Current has to come back from the far end of a resistor element to the end where its leads are, along the axis of a ceramic tube with a 10 mm bore. Take the far cap's outer face as zero: the conductor is welded there, in a 1.2 mm hole, passes a 10 mm hole in the live near cap at 183.8 mm, and ends against the stop of a crimp splice at 196.8 mm, whose last 4 mm grip it in a 1.4 mm bore. Cement is cast round it. It carries 2.3 A rms next to a winding that can reach 560 °C, yet the lead behind the splice bears only 250 °C. Quantity: 20,000 a year.

The conductor must survive red-hot surroundings and yet bring little heat to the lead. Copper would scale, and would carry heat straight to the splice. Nickel-chromium wire resists oxidation and conducts heat poorly.

- **Diameter:** 1.1 mm, which slips into both the 1.2 mm hole and the 1.4 mm splice. The section is 0.95 mm², so 2.3 A makes 2.4 A/mm². The whole length has about 0.23 ohm and gives off 1.2 W.
- **Length:** 197.8 mm: 196.8 mm to the splice's stop, plus a 1 mm tail outside the far cap that is melted down into the weld.
- **Shape:** dead straight and plain, so it is only straightened and cut from the coil. On the axis it keeps 4.45 mm from the near cap's hole.

When hot it outgrows the cement slightly, so the bond needs a heat-cycling test.

CAD program (OpenSCAD, mm):

```openscad
// Return rod. It stands on its splice end, z = 0; the far cap's outer face, the brief's zero, is at z = 196.8.

$fn = 96;

CORE_L = 183;
CAP_T = 0.4;
PIN_D = 1.1;
PIN_OUT = 13;
ROD_TAIL = 1;
ELEMENT_L = CORE_L + 2 * CAP_T;
ROD_L = ROD_TAIL + ELEMENT_L + PIN_OUT;

cylinder(h = ROD_L, d = PIN_D);
```
